- Outer skin of a right prosthetic foot; gives it a foot's shape in sock or shoe. Two carbon leaves inside carry the wearer.
- Datum: floor under the shin tube; x rearward, z up.
- Outside like the sound foot: about 265 mm long, 90 mm wide.
- Toe leaf ends at x −187: 50 mm wide with corners of 20 mm radius, 3.5 mm thick. Heel leaf ends at x 43: 40 mm wide with corners of 12 mm radius, 6 mm thick. Both lie on a separate sole whose top is at z 5 and which is bonded on last.
- The leaves must not lift off the sole in swing.
- A cuff snaps into the top at z 97: oval skirt 81 × 61 mm, centred at x −1, with 2.5 mm between flange and bead.
- A 4 mm key for the ankle screws crosses the front rim at z 100, or up to 6 mm lower when the ankle is tilted fully.
- Flexes at each step; water, sweat. 1,000 a year.

The shell only has to look right and follow the leaves, so I mould it in soft TPU with a 2.4 mm wall. It measures about 264 × 90 mm.

It is open underneath at z 5. The mould's core leaves that way, and the shell can be lowered over the assembled leaves before the sole closes it.

Two inner lips, 2.4 mm thick, lie 0.1 to 0.2 mm above the leaves' ends. The front one starts at x −183 and covers 4 mm of the toe leaf; the rear one starts at x 35 and covers 8 mm of the heel leaf. Once the sole is bonded, both ends are held between lip and sole without any fastener.

The heel curves in toward the sole, and at z 5 the heel leaf's end would reach about 2 mm into a plain rear wall. So the wall's inside is recessed round that end, 0.2 mm outside the leaf's outline, from z 5 up to where the wall clears the leaf by itself. That leaves about 1 mm of wall at the lower edge, where the sole backs it.

At the top a 2.4 mm deck fits the cuff's 2.5 mm gap. Its oval opening is 0.2 mm smaller all round than the skirt, so the soft rim grips it. The deck ends at z 97, 3 mm under the middle of the ankle key, which just lets it pass when the ankle isn't tilted. At full tilt the key has to press the soft rim down by about 5 mm.

CAD program (CadQuery, mm):

```python
"""Foot shell."""

import math
import cadquery as cq

FOOT_ROWS = [((-208, 18), (-208, 13), 9, 3, 2, 2, 0.5), ((-205.5, 23), (-205.5, 7.5), 21, 10, 2.1, 2.3, 0.5),
             ((-197, 29), (-197, 2.5), 33, 21, 2.2, 2.8, 0.47), ((-180, 35), (-180, 0), 43, 32, 2.3, 3.6, 0.42),
             ((-155, 39.5), (-152, 0), 49, 39, 2.3, 4, 0.38), ((-128, 44), (-118, 0), 48, 41, 2.3, 4, 0.36),
             ((-104, 54), (-83, 1), 41, 39, 2.3, 3.6, 0.35), ((-85, 67), (-43, 2), 35, 36, 2.3, 3.6, 0.36),
             ((-71, 79), (-3, 0), 34, 34, 2.3, 3.8, 0.39), ((-63, 86), (31, 0), 34, 34, 2.3, 3.6, 0.42),
             ((-58, 90), (50, 10), 34, 34, 2.3, 3, 0.44), ((-54, 93), (56, 36), 34, 34, 2.2, 2.6, 0.47),
             ((-51, 96), (51, 68), 35, 35, 2.1, 2.4, 0.52), ((-47, 100), (47, 100), 35, 35, 2.1, 2.4, 0.55)]
SHELL_TOP = 97
SHELL_WALL, INSOLE_Z, HEEL_LIP, TOE_LIP = 2.4, 5, 35, -183
CUFF_ROWS = [(91, -1, 40.5, 30.5), (98, -1, 40.5, 30.5), (105, 0, 37.5, 30), (112, 1, 35, 29.4), (119, 2, 33.5, 29), (126, 3, 32, 28.6)]  # z, middle, half length, half width
KEEL_TOE_T = 3.5
HEEL_T, HEEL_W, HEEL_CORNER, HEEL_BACK = 6, 40, 12, 43  # heel leaf: thickness, width, corner radius, x of its rear end
GAP = 0.2


def smooth(rows, count):
    """Rows of numbers at even steps, on curves that pass through the given rows and never overshoot them."""
    rates = [[v - u for u, v in zip(a, b)] for a, b in zip(rows, rows[1:])]
    slopes = [rates[0], *([2 * p * q / (p + q) if p * q > 0 else 0 for p, q in zip(a, b)] for a, b in zip(rates, rates[1:])), rates[-1]]
    out = []
    for i in range(count):
        s = i * (len(rows) - 1) / (count - 1)
        k = min(int(s), len(rows) - 2)
        t = s - k
        out.append([(1 + 2 * t) * (1 - t) ** 2 * a + t * (1 - t) ** 2 * p + t * t * (3 - 2 * t) * b + t * t * (t - 1) * q for a, b, p, q in zip(rows[k], rows[k + 1], slopes[k], slopes[k + 1])])
    return out


def oval(middle, ups, sides, powers, count=12):
    """A closed section round middle. ups and sides: the two vectors each way; powers: 2 an ellipse, 4 nearly square, for each of ups."""
    edges = []
    for up, power, (start, end) in zip(ups, powers, (sides, sides[::-1])):
        points = []
        for k in range(count + 1):
            c, s = math.cos(math.pi * k / count), abs(math.sin(math.pi * k / count))
            points.append(middle + ((start if c > 0 else end) * abs(c) + up * s) * (abs(c) ** power + s**power) ** (-1 / power))
        way = up * (math.pi / count)
        edges.append(cq.Edge.makeSpline(points, tangents=[way, way * -1], parameters=list(range(count + 1)), scale=False))
    return cq.Wire.assembleEdges(edges)


def level_oval(z, x, depth, width, power):
    return oval(cq.Vector(x, 0, z), (cq.Vector(depth, 0, 0), cq.Vector(-depth, 0, 0)), (cq.Vector(0, width, 0), cq.Vector(0, -width, 0)), (power, power))


def foot_body(wall=0.0):
    """The foot through sections that fan from upright at the toe to level at the ankle; with wall, the room inside it."""
    rows = smooth([(*top, *low, *rest) for top, low, *rest in FOOT_ROWS], 20)
    sections = []
    for k, (*_, inner, outer, above, below, mid) in enumerate(rows):
        ends, before, after = [], rows[max(k - 1, 0)], rows[min(k + 1, len(rows) - 1)]
        top, low = (cq.Vector(rows[k][i], 0, rows[k][i + 1]) for i in (0, 2))
        up = (top - low).normalized()
        for i, point, way in ((0, top, -1), (2, low, 1)):
            run = cq.Vector(after[i] - before[i], 0, after[i + 1] - before[i + 1]).normalized()
            ends.append(point + up * (way * wall / run.cross(up).Length))
        step = math.hypot(after[0] + after[2] - before[0] - before[2], after[1] + after[3] - before[1] - before[3]) / 2
        inner, outer = (w - wall * math.hypot(1, (after[i] - before[i]) / step) for w, i in ((inner, 4), (outer, 5)))
        if not wall or top.x > FOOT_ROWS[0][0][0] + wall:
            middle = ends[1] + (ends[0] - ends[1]) * mid
            sections.append(oval(middle, (ends[0] - middle, ends[1] - middle), (cq.Vector(0, outer, 0), cq.Vector(0, -inner, 0)), (above, below)))
    return cq.Workplane(obj=cq.Solid.makeLoft(sections))


def slab(low, high):
    """All that lies between two heights."""
    return cq.Workplane(origin=(0, 0, low)).box(500, 200, high - low, centered=(True, True, False))


def foot_room():
    """Inside the shell, with lips over the ends of both leaves and the opening for the cuff."""
    room = foot_body(SHELL_WALL).intersect(slab(INSOLE_Z, SHELL_TOP - SHELL_WALL))
    # a recess in the rear wall for the heel leaf's end
    recess = (
        cq.Workplane(origin=(HEEL_BACK + GAP - 20, 0, INSOLE_Z))
        .box(40, HEEL_W + 2 * GAP, HEEL_T, centered=(True, True, False))
        .edges("|Z")
        .fillet(HEEL_CORNER + GAP)
    )
    room = room.union(recess)
    for x, leaf in ((HEEL_LIP, HEEL_T), (TOE_LIP - 40, KEEL_TOE_T + 0.1)):
        lip = cq.Workplane(origin=(x, 0, INSOLE_Z + leaf + 0.1)).box(40, 100, SHELL_WALL, centered=(False, True, False))
        room = room.cut(lip)
    _, x, depth, width = CUFF_ROWS[1]
    opening = level_oval(SHELL_TOP - SHELL_WALL, x, depth - 0.2, width - 0.2, 2.2)
    return room.union(cq.Workplane(obj=cq.Solid.extrudeLinear(opening, [], cq.Vector(0, 0, 40))))


def make_foot_shell():
    # the sole is bonded on, so that the core can leave
    return foot_body().intersect(slab(INSOLE_Z, SHELL_TOP)).cut(foot_room())


result = make_foot_shell()
```
